A vertical ball screw raises and lowers the carriage of a robot arm. Design the piece that ties the screw's nut to the carriage.

Datum: the screw's axis.
- Nut: 63 mm body, 80 mm long, with a 93 mm flange on top and eight M8 screws on a 78 circle.
- Carriage: a 40 mm aluminium plate whose rear face is 97 mm in front of the axis. Screws and dowels can come through it from its front.
- On that rear face, the heads of the runners' screws leave 440 mm of width.
- The screw's motor stands beside it, from 7 mm behind that face, with its flank 139 mm from the axis. At the bottom of the stroke the piece comes down past it.
- Force along the screw: 13.4 kN rated, 24 kN peak, in either direction.
- The nut must stay square to the screw under load, or its balls wear early.
- It must be possible to refit the piece in exactly the same place.
- 40 a year, in a housing that keeps most dust out.

The screw pulls 97 mm away from the plate, so the peak force tips the bracket with 24 x 0.097 = 2.3 kN m. Squareness under that moment decides the shape.

I make it a solid 6061 block, 80 mm high like the nut's body. It is 250 mm wide at the plate and narrows at 25° a side to 111 mm behind the screw. The width is where the moment enters the plate; behind the nut it would be dead weight. It reaches 125 mm to each side of the axis, so it passes the motor with at least 14 mm to spare. At the plate the bending stress is 2.3e6 / (250 x 80² / 6) = 9 MPa.

Two mitre cuts on the saw give the outline from flat bar. Only the nut's bore, the seat of its flange and the bolting face are then milled.

Eight M12 screws in two rows, 52 mm apart, hold it. The far row sees about 9 kN a screw. Their threads are 28 mm deep because of the aluminium. Two 10 mm dowels, reamed together with the carriage, bring it back to its place.

The model, in OpenSCAD:

```openscad
// Lift nut bracket.

$fn = 96;
eps = 0.01;

PITCH = [[8, 1.25], [12, 1.75]];
CORE = [[8, 6.8], [12, 10.2]];
LEAD_IN = 0.5;
DOWEL = 10;
HEEL = [158, 1762];  // y and z of the arm's pivot on the carriage, in the robot's frame
LIFT_SCREW_NUT = 63;
LIFT_SCREW_CIRCLE = 78;
NUT_ANGLES = [-45, -15, 15, 45, 135, 165, 195, 225];
BLOCK_AXIS = 105;
LIFT_T = 40;
LIFT_PLATE_Y = HEEL[0] + BLOCK_AXIS;
LIFT_SCREW_Y = 400;
NUT_BRACKET = [250, 80];
NUT_BRACKET_END = 52;
NUT_BRACKET_TAPER = 25;
NUT_BRACKET_SCREWS = [for (x = [-96, -32, 32, 96], z = [-26, 26]) [x, z]];
NUT_BRACKET_DOWELS = [[-64, 0], [64, 0]];

face = LIFT_PLATE_Y + LIFT_T - LIFT_SCREW_Y;

module drill(d, depth) {
    translate([0, 0, -depth])
        cylinder(d = d, h = depth + eps);
}

// A blind thread with its tap drill's run-on.
module tap(size, depth) {
    drill(size, depth);
    drill(lookup(size, CORE), depth + 3 * lookup(size, PITCH));
}

// A bore with a lead-in.
module seat(d, depth) {
    drill(d, depth);
    translate([0, 0, -LEAD_IN])
        cylinder(r1 = d / 2, r2 = d / 2 + LEAD_IN + eps, h = LEAD_IN + eps);
}

// Places on the front face, measured from its middle.
module on_front(points) {
    for (p = points)
        translate([p[0], face, p[1] - NUT_BRACKET[1] / 2])
            rotate([90, 0, 0])
                children();
}

module profile() {
    half = NUT_BRACKET[0] / 2;
    end_half = half - (NUT_BRACKET_END - face) * tan(NUT_BRACKET_TAPER);
    polygon([
        [-half, face],
        [half, face],
        [end_half, NUT_BRACKET_END],
        [-end_half, NUT_BRACKET_END]
    ]);
}

difference() {
    translate([0, 0, -NUT_BRACKET[1]])
        linear_extrude(height = NUT_BRACKET[1])
            profile();

    seat(LIFT_SCREW_NUT, NUT_BRACKET[1] + eps);

    for (a = NUT_ANGLES)
        rotate([0, 0, a])
            translate([LIFT_SCREW_CIRCLE / 2, 0, 0])
                tap(8, 18);

    on_front(NUT_BRACKET_SCREWS) tap(12, 28);
    on_front(NUT_BRACKET_DOWELS) drill(DOWEL, 16);
}
```
